Carton dust and splashes must stay out of the gap between two links of a palletizing arm. Please design the seal for it. The same seal serves two joints, so we need 600 a year.

The gap is 3 mm wide. One side is an aluminium rim; the narrower of the two rims is 220 mm outside and 202 mm inside. The other side is a flat stainless ring, 208 mm inside and 244 mm outside, flush with its link. In one of the joints a hub's collar, 207 mm across, fills the gap's inner part. All of these share the joint's axis.

The joint turns at up to 148° a second, back and forth all day. Friction must stay negligible beside the motor's torque. The target is IP54. The seal goes on before the links are joined.

A lip seal of this diameter would be costly and would need a machined seat. For dust and splashes a flat ring of closed-cell foam is enough: it is cheap, soft, and forgives small errors in the gap.

The ring is 4 mm thick and is squeezed to 3 mm, so it keeps pressing by a quarter of its thickness. Its bore of 208 mm clears the collar by 0.5 mm all round. Its outside of 220 mm ends flush with the narrower rim, so the ring fits both joints.

It is bonded to the aluminium rim and rubs on the stainless ring, which won't wear into a groove as aluminium would. At 148° a second the rubbing speed is only 0.28 m/s. A PTFE film on that face keeps the friction low.

A steel-rule die cuts it from sheet in one stroke, bore and outside together.

The model, in CadQuery:

```python
"""Large dust ring."""

import cadquery as cq

DUST_T = 4  # the foam ring that is squeezed between two links
FOOT_D = 220

hub_d = 202
dust_d = FOOT_D  # diameter of the narrowest rim which carries the foam ring
dust_bore = hub_d + 6

result = cq.Workplane("XY").circle(dust_d / 2).circle(dust_bore / 2).extrude(DUST_T)
```
